Three of these windings, joined in delta, drive a 6 V motor; three million are needed a year. Each goes round one tooth of the rotor, whose insulated stem is 4.2 mm wide and 14.2 mm long. Along the tooth there is room from 2.2 to 5.8 mm from the shaft's axis, and neighbouring windings share the slots, 120° apart.

The ends go to two commutator hooks, 60° to either side of the tooth, 5.65 mm from the axis and 10.1 mm behind the core's middle. Each hook is 1.2 mm wide and also takes a neighbour's end.

A tooth carries about 55 µWb, for which 105 turns give the 5.6 mN m/A that the speed asks for. The motor must stall at 13.5 mN m with the winding at 70 °C; brushes add 0.2 ohms, and an eighth of the torque is lost.

The turns are settled by the speed, so the wire's thickness has to deliver the stall torque. Enamelled copper of 0.20 mm, wound straight onto the tooth, makes a mean turn of about 43 mm, so 105 turns take 4.5 m and 2.46 ohms. In delta that is 1.64 ohms, or 1.96 at 70 °C, and 2.16 with the brushes. Then 6 / 2.16 × 5.6 × 7/8 = 13.6 mN m, just enough. Wire of 0.18 mm would stop at about 11.

The turns lie at a 0.22 mm pitch in nine layers. The first takes nearly the full length of the stem. Later ones stop sooner at the outer end, to keep clear of the tooth's shoe, and the last holds only the four turns that are left.

The wire steps to the next turn over the rear end, where it doesn't take slot room. Start and finish both leave at the rear, one to each hook. They lie one pitch apart there, so that two coils' ends fit side by side.

The model, in CadQuery:

```python
"""Coil."""

from math import cos, radians, sin, tan
import cadquery as cq

MAGNET_Z = 3.0
MAGNET_L = 18.0
TEETH = 3
SHEET_T, SHEETS = 0.5, 26
STEM_W = 3.0
CORE_L = SHEETS * SHEET_T
CORE_Z = MAGNET_Z + (MAGNET_L - CORE_L) / 2
SLOT_ANGLE = 180 / TEETH
LINER_T = 0.6  # thinnest wall that fills
LINER_EDGE_R = 0.4
WIRE_D, WIRE_PITCH = 0.2, 0.22
COIL_START_R = 2.3
TRAVERSE = (0, 15, 1, 14, 1, 14, 1, 13, 5, 8)  # pitches along the tooth at which each layer ends: 105 turns
LEAD_BEND_R, LEAD_RUN, LEAD_RISE = 0.3, 1.1, 0.5
SEGMENT_T = 0.4
TAIL_W = 1.2
TAIL_BEND_R = 0.35
HOOK_Z = 22.1
FLANGE_R = 4.8
TAIL_R = FLANGE_R + TAIL_BEND_R
HOOK_R = TAIL_R + SEGMENT_T + WIRE_D / 2


def turned(point, angle):
    """The point turned about Z by an angle in degrees."""
    x, y, z = point
    c, s = cos(radians(angle)), sin(radians(angle))
    return cq.Vector(x * c - y * s, x * s + y * c, z)


def coil_route():
    """The wire of one coil, round a tooth on X whose middle is at z = 0, from one hook to the next."""
    first_y, first_z = (STEM_W + WIRE_D) / 2 + LINER_T, (CORE_L + WIRE_D) / 2 + LINER_T
    hook_z = HOOK_Z - CORE_Z - CORE_L / 2

    def corner(step, side, side_layer, end, layer, climb=0):
        point = cq.Vector(COIL_START_R + step * WIRE_PITCH, side * (first_y + side_layer * WIRE_PITCH),
                          end * (first_z + layer * WIRE_PITCH))
        return point, LINER_EDGE_R + WIRE_D / 2, climb * WIRE_PITCH

    def lead(angle, *points):
        return [(turned(point, angle), LEAD_BEND_R, 0) for point in points]

    # each layer really bends wider than the one under it; here all have the first one's radius
    # a layer begins at the front end; the wire steps on by one pitch over the rear end
    turns = []
    for layer, (start, end) in enumerate(zip(TRAVERSE, TRAVERSE[1:])):
        way = 1 if end > start else -1
        turns += [(step, way, max(layer - (step == start), 0), layer) for step in range(start, end, way)]
    turns.append((end, 0, layer, layer))
    wound = [corner(0, 1, 0, 1, 0)]
    for step, way, out, back in turns:
        wound += [corner(step, 1, out, -1, out), corner(step, -1, back, -1, out),
                  corner(step, -1, back, 1, back, way / 2), corner(step + way / 2, 1, back, 1, back, way / 2)]
    wound.pop()
    # each hook takes the start of one coil and, beside it, the finish of the next
    first = turned(wound[0][0].toTuple(), -SLOT_ANGLE)
    last = turned(wound[-1][0].toTuple(), SLOT_ANGLE)
    start = lead(SLOT_ANGLE, (HOOK_R, TAIL_W / 2, hook_z), (HOOK_R, first.y, hook_z), (first.x, first.y, hook_z))
    finish = lead(-SLOT_ANGLE, (last.x, last.y, hook_z - LEAD_RISE), (HOOK_R, LEAD_RUN, hook_z + WIRE_PITCH),
                  (HOOK_R, -TAIL_W / 2, hook_z + WIRE_PITCH))
    return start + wound[1:-1] + finish


route = coil_route()
diameter = WIRE_D

edges, reached = [], route[0][0]
for (corner, radius, climb), (after, _, _) in zip(route[1:], route[2:]):
    rise = cq.Vector(climb, 0, 0)
    climbed = corner + rise
    come, go = (corner - reached).normalized(), (after - climbed).normalized()
    setback = radius * tan(come.getAngle(go) / 2)
    start, end = corner - come * setback, climbed + go * setback
    edges.append(cq.Edge.makeLine(reached, start))
    bend = cq.Edge.makeTangentArc(start, come, corner + go * setback)
    if climb:
        shares, length = [k / 6 for k in range(7)], bend.Length()
        tangents = [come, *(bend.tangentAt(share) + rise * (1 / length) for share in shares[1:-1]), go]
        bend = cq.Edge.makeSpline([bend.positionAt(share) + rise * share for share in shares], tangents,
                                  parameters=[length * share for share in shares], scale=False)
    edges.append(bend)
    reached = end
edges.append(cq.Edge.makeLine(reached, route[-1][0]))

result = (
    cq.Workplane(cq.Plane(origin=route[0][0], normal=route[1][0] - route[0][0]))
    .circle(diameter / 2)
    .sweep(cq.Wire.assembleEdges(edges), transition="transformed")
)
```
